A lidar and its radio equipment stand on four uprights over a boat's deck. You are designing the upright; twenty are needed a year.

Datum: the centre of its foot. The foot stands on the flat top of a rail 15 mm wide. A crossbar of the same width rests on its head, 300 mm higher. Flat steel plates tie both joints, with M3 screws 7.5 and 22.5 mm from each end: on the outboard face at the foot, on a neighbouring face at the head. Two of the four also carry a switch plate on the inboard face, with M3 screws 17 and 41 mm below the head.

The equipment weighs 2 kg, with its centre at most 370 mm above the foot. The boat may tilt by 45° when it is lifted out, so each upright takes 3.5 N sideways there. Outdoors, fresh water.

Every screw falls on the middle line of some face, but on different faces for different uprights. A slotted 15 x 15 mm profile answers all of them: each of its four slots takes M3 hexagon nuts anywhere along its length. So one piece fits all four places, either end up, and no hole has to be marked out or drilled.

The work is then one saw cut at each end, 300 mm apart and square, since the ends bear on rail and crossbar. Aluminium 6063-T6 is the usual alloy for such profiles; it is anodised against the weather.

Strength is no issue. The slotted section has a modulus of about 330 mm³, so 3.5 N at 370 mm gives 4 MPa. A smaller section would save little and no longer match the rail's width. What holds the mast upright is the grip of the plates' screws.

The model, in CadQuery:

```python
"""Post, drawn lying along x; the origin is the middle of its length, 150 mm from the centre of its foot."""

import cadquery as cq

BEAM = 15  # slotted profile for M3 nuts
SLOT_W, SLOT_LIP, NUT_WAY_W, NUT_WAY_DEPTH, SLOT_DEPTH, CORE_D, CORNER_HOLE_D = 3.2, 1.2, 5.7, 3.8, 5, 2.5, 2
POST_L = 300


def beam_section():
    """The slotted profile: each slot takes an ISO 4032 M3 nut."""
    half, slot, way = BEAM / 2, SLOT_W / 2, NUT_WAY_W / 2
    side = [(0, slot), (-SLOT_LIP, slot), (-SLOT_LIP, way), (-NUT_WAY_DEPTH, way), (-SLOT_DEPTH, slot)]
    outline = side + [(x, -y) for x, y in side[::-1]]
    return (
        cq.Sketch()
        .rect(BEAM, BEAM)
        .vertices()
        .fillet(0.6)
        .reset()
        .parray(half, 0, 360, 4)
        .polygon(outline + outline[:1], mode="s")
        .reset()
        .circle(CORE_D / 2, mode="s")
        .reset()
        .rarray(10.4, 10.4, 2, 2)
        .circle(CORNER_HOLE_D / 2, mode="s")
        .reset()
    )


length = POST_L

result = cq.Workplane("YZ").workplane(offset=-length / 2).placeSketch(beam_section()).extrude(length)
```
